This is the friction lining for a servo motor's holding brake. It goes on both sides of a stainless disc 1.5 mm thick and 67.5 mm across, which has eight 5 mm holes at radius 28 mm and drive teeth out to 38.6 mm diameter.

Springs clamp the lined disc with 540 N between two ground steel plates, bore 39.5 mm, unbroken out to radius 34 mm. It must hold 7.8 N m. When the brake opens there is only 0.2 mm of travel in all, so the finished thickness over both sides, 4.5 mm, has to be close, with no shims. The brake holds a stopped shaft and rarely slips. One per motor, 10,000 a year.

Glued rings would add the scatter of two sheets and two glue lines to a gap of 0.2 mm. So the lining is a bakelite friction compound, hot-pressed round the disc in one shot and then faced on both sides to 4.5 mm.

The compound flows through the eight holes and joins the two faces. These pegs carry the torque without relying on adhesion: 3.9 N m a face at radius 28 mm is 139 N over 157 mm², under 1 MPa.

Each face is a ring from 46 to 66 mm, 1.5 mm thick. It stays clear of the drive teeth and just inside the disc's edge. The mean radius is 28.3 mm, so 7.8 N m needs a friction of 7.8 / (2 × 540 × 0.0283) = 0.26. The pressure is only 0.3 MPa.

The part in OpenSCAD (millimetres):

```openscad
// Lining.

$fn = 96;

DISC_T = 1.5;
DISC_HOLES = 8;
DISC_HOLE = 5;
DISC_HOLE_R = 28;
LINING_D = 66;
LINING_T = 1.5;
LINING_BORE = 46;
LINED_T = DISC_T + 2 * LINING_T;


module ring(outer, inner) {
    difference() {
        circle(d = outer);
        circle(d = inner);
    }
}


// Moulded on both sides of the disc and through its holes, then faced as one:
// neither sheet nor glue counts toward the brake's gap.
module lining() {
    for (z = [0, LINING_T + DISC_T])
        translate([0, 0, z])
            linear_extrude(LINING_T)
                ring(LINING_D, LINING_BORE);
    for (i = [0 : DISC_HOLES - 1])
        rotate([0, 0, i * 360 / DISC_HOLES])
            translate([DISC_HOLE_R, 0, 0])
                cylinder(d = DISC_HOLE, h = LINED_T);
}


lining();
```
